- Separates live solder joints from the metal end cap of a small motor that runs on up to 24 V.
- Datum: the inside floor of the cap and the shaft axis.
- Joints and leads: they face the floor between 10 and 15 mm from the axis, and come within 0.7 mm of it.
- Bearing hub: 19.2 mm across at the floor.
- Side walls: 16.0 mm from the axis at the floor.
- Four screw bosses on a 26 mm square, 8.1 mm across at the floor.
- All these meet the floor in 0.8 mm radii.
- A lead guide stands on one side, from 15.3 mm outward, and must touch the bare floor.
- It has to stay in place while the cap is turned over and fitted.
- Dry air, warm motor; 50,000 a year.

With 0.7 mm between leads and floor, only a thin film fits. Self-adhesive PET, 0.25 mm thick, leaves 0.45 mm of air and stays put when the cap is turned over. A flat outline like this is cut in one stroke of a steel-rule die.

The outline keeps to the flat part of the floor, since film that climbs a root radius would lift:
- the bore is 20.8 mm, which is the hub's 19.2 plus a 0.8 radius each side
- the sides lie 14.8 mm from the axis, inside the walls' radii and clear of the lead guide
- the diagonals are cut back to 13.5 mm, where the bosses' radii begin; the terminal pins stand just outside this edge, with about 1.2 mm of air between their tips and the floor

The result is an octagon with 1.5 mm corner radii and a round hole.

The model, in CadQuery:

```python
"""Insulating ring."""

import cadquery as cq

ROOM_CORNER_R = 1.5
FILM_T, FILM_BORE, FILM_SIDE, FILM_DIAGONAL = 0.25, 20.8, 14.8, 13.5


diagonal_square = (
    cq.Workplane("XY")
    .rect(2 * FILM_DIAGONAL, 2 * FILM_DIAGONAL)
    .extrude(FILM_T)
    .rotate((0, 0, 0), (0, 0, 1), 45)
)

ring = (
    cq.Workplane("XY")
    .rect(2 * FILM_SIDE, 2 * FILM_SIDE)
    .extrude(FILM_T)
    .intersect(diagonal_square)
    .edges("|Z")
    .fillet(ROOM_CORNER_R)
    .faces(">Z")
    .workplane()
    .hole(FILM_BORE)
)

result = ring
```
